On a balanced lifting arm, the levelling link's pin must be movable by 6 mm fore and aft, so that the fitter can set the elbow axis plumb. The part wanted carries one end of that 30 mm pin and hangs on the end of the main 30 mm pin, 150 mm above, flat against the body's outer wall. Two M10 jack screws face each other at the lower pin's height, with their axes 10 mm off the wall, in blocks whose inner faces are 90 mm apart. An M8 screw into the wall, 95 mm below the main pin, locks the setting. The link loads each side with up to 8 kN. With one on either side of the body, 120 are needed a year.

A plain strip that swings on the main pin does this without a slide. The jack screws meet it level with the lower pin, so the fore-and-aft force goes straight into a screw and hardly bends the strip.

I cut it from 20 mm S355 plate by laser, 56 mm wide and 214 mm long. At that thickness the screws push on the middle of its edge, and the pin bears with only 8,000 / (30 × 20) = 13 MPa. The width leaves 17 mm on each side for the screws' ends.

Both bores are 30 H7. In 20 mm plate a laser's cut is too tapered and rough to fit a pin, so it opens them to 28 mm only, and they are then bored and reamed to size. The locking screw passes a 17 x 9 mm slot, which gives it 4.5 mm each way; at the lower pin that is 7 mm, a little more than the 6 asked for. The bores are masked when the strip is zinc-plated, so that the pins still fit.

CAD program (FreeCAD, mm):

```python
"""Adjuster. Hangs on the main pin and carries the levelling link's pin: two jack screws swing it to set the elbow axis plumb."""

import FreeCAD as App
import Part
from FreeCAD import Vector

CLEAR = {4: 4.5, 5: 5.5, 6: 6.6, 8: 9, 10: 11, 12: 13, 16: 16.5}
LINK_GAP = 150
PIN_D = 30
ADJUSTER_W = 56
ADJUSTER_T = 20
ADJUSTER_OVER = 32
ADJUSTER_LOCK = -95
ADJUSTER_SLOT = (17, CLEAR[8])


def pierce(shape, points, d):
    """Round holes through the strip."""
    for x, y in points:
        shape = shape.cut(Part.makeCylinder(d / 2, ADJUSTER_T + 2, Vector(x, y, -1)))
    return shape


def slot_overall(length, width, y):
    """A slot along x, centred on x = 0, to cut through the strip."""
    r = width / 2
    c = length / 2 - r
    a = Vector(-c, y - r, -1)
    b = Vector(c, y - r, -1)
    d = Vector(c, y + r, -1)
    e = Vector(-c, y + r, -1)
    wire = Part.Wire([
        Part.LineSegment(a, b).toShape(),
        Part.Arc(b, Vector(c + r, y, -1), d).toShape(),
        Part.LineSegment(d, e).toShape(),
        Part.Arc(e, Vector(-c - r, y, -1), a).toShape(),
    ])
    return Part.Face(wire).extrude(Vector(0, 0, ADJUSTER_T + 2))


strip = Part.makeBox(
    ADJUSTER_W,
    LINK_GAP + 2 * ADJUSTER_OVER,
    ADJUSTER_T,
    Vector(-ADJUSTER_W / 2, -LINK_GAP - ADJUSTER_OVER, 0),
)
strip = strip.makeFillet(14, [e for e in strip.Edges if e.BoundBox.ZLength > ADJUSTER_T / 2])
strip = pierce(strip, [(0, 0), (0, -LINK_GAP)], PIN_D)
strip = strip.cut(slot_overall(*ADJUSTER_SLOT, ADJUSTER_LOCK))

result = strip
Part.show(result)
```
